Hold the brush motor's panel socket in the open behind a cleaning robot's head, where an operator twists its plug on and off by hand. The mounting surface is a vertical face with a horizontal T-slot for M5 screws behind it; the face ends 10 mm below the slot's centre line. The socket's axis runs parallel to the face, 20 mm behind it and 16 mm below the slot line. Its thread is M22, its front flange 28 mm across, and its nut 27 mm across flats and 4 mm thick. Socket and cable gland reach 34 mm behind the panel's front face. Screws may enter the slot anywhere on that side. The place is wet and sunny, and 200 are made a year.

The panel must stand square to the face, which makes this a piece of angle. Stock 40 × 40 × 3 mm aluminium, sawn 41 mm long and drilled in a jig, needs no folding.

One leg lies on the face, the other is the panel, with a 22.3 mm hole 20 mm out. There the corners of the 27 mm nut, 15.6 mm from the axis, clear the fixed leg by 1.4 mm.

The two M5 screws sit 17 and 32 mm behind the panel's front, in a line along the slot. The first head starts about 12 mm back, past the nut, which ends at 7 mm. Their 15 mm spacing resists the push and pull on the plug, 20 mm off the face. It does nothing against the plug's twist, whose axis runs parallel to the slot: that is held by the screws' clamping, with the leg bearing on the face up to 8 mm above the slot line and 10 mm below it. A hard twist of 2 N·m asks 2000 / 8 = 250 N of the two screws together, and one M5 tightened to 3 N·m clamps with about 3000 N. The bracket reaches from 8 mm above the slot line to 33 mm below it, past the end of the face, so the socket's flange has metal behind it all round.

The part in build123d (millimetres):

```python
"""Socket bracket. x = 0 lies on the mounting face, y = 0 on the panel's front; z points up, and the slot line is at z = 78."""

from build123d import *

SIDES = LEFT, RIGHT = -1, 1
CLEAR = {3: 3.4, 4: 4.5, 5: 5.5, 6: 6.6}
PROFILE = 20
LARGE_PANEL_D = 22
PANEL_PLAY = 0.3
HEAD_SOCKET_AT, SOCKET_ANGLE, SOCKET_BRACKET_Z, SOCKET_BOLT_Y = (-296, -335, 62), (40, 40, 3), (45, 86), (-352, -367)
HINGE_Z = 88
HOOD_X = (-488, -316)
BEAM_SLOTS = [HINGE_Z + s * PROFILE / 2 for s in SIDES]
UP = (0, 0, 1)
FORE = (-1, 0, 0)
AFT = (1, 0, 0)


def out(side):
    return (0, side, 0)


def seat(point, way, x_way=None):
    """A place whose z points along way."""
    return Location(Plane(origin=point, z_dir=way, x_dir=x_way or (AFT if abs(way[0]) < 0.5 else UP)))


def holes(places, d, depth=None):
    with Locations(*places):
        Hole(d / 2, depth)


def outline(*points):
    """A polygon of (x, y) or (x, y, corner radius)."""
    with BuildSketch() as sketch:
        Polygon(*[p[:2] for p in points], align=None)
        for p in points:
            if len(p) > 2:
                fillet(sketch.vertices().sort_by_distance((*p[:2], 0))[0], p[2])
    return sketch.sketch


def angle_section(leg, drop, t):
    return outline((0, 0), (0, -drop), (t, -drop), (t, -t), (leg, -t), (leg, 0))


x, y, z = HEAD_SOCKET_AT
with BuildPart() as bracket:
    with BuildSketch(Plane.XY.offset(SOCKET_BRACKET_Z[0])):
        add(angle_section(*SOCKET_ANGLE))
    extrude(amount=SOCKET_BRACKET_Z[1] - SOCKET_BRACKET_Z[0], dir=UP)
    holes([seat((x - HOOD_X[1], 0, z), out(RIGHT))], LARGE_PANEL_D + PANEL_PLAY, SOCKET_ANGLE[2])
    holes([seat((0, v - y, BEAM_SLOTS[0]), FORE) for v in SOCKET_BOLT_Y], CLEAR[5], SOCKET_ANGLE[2])

result = bracket.part
```
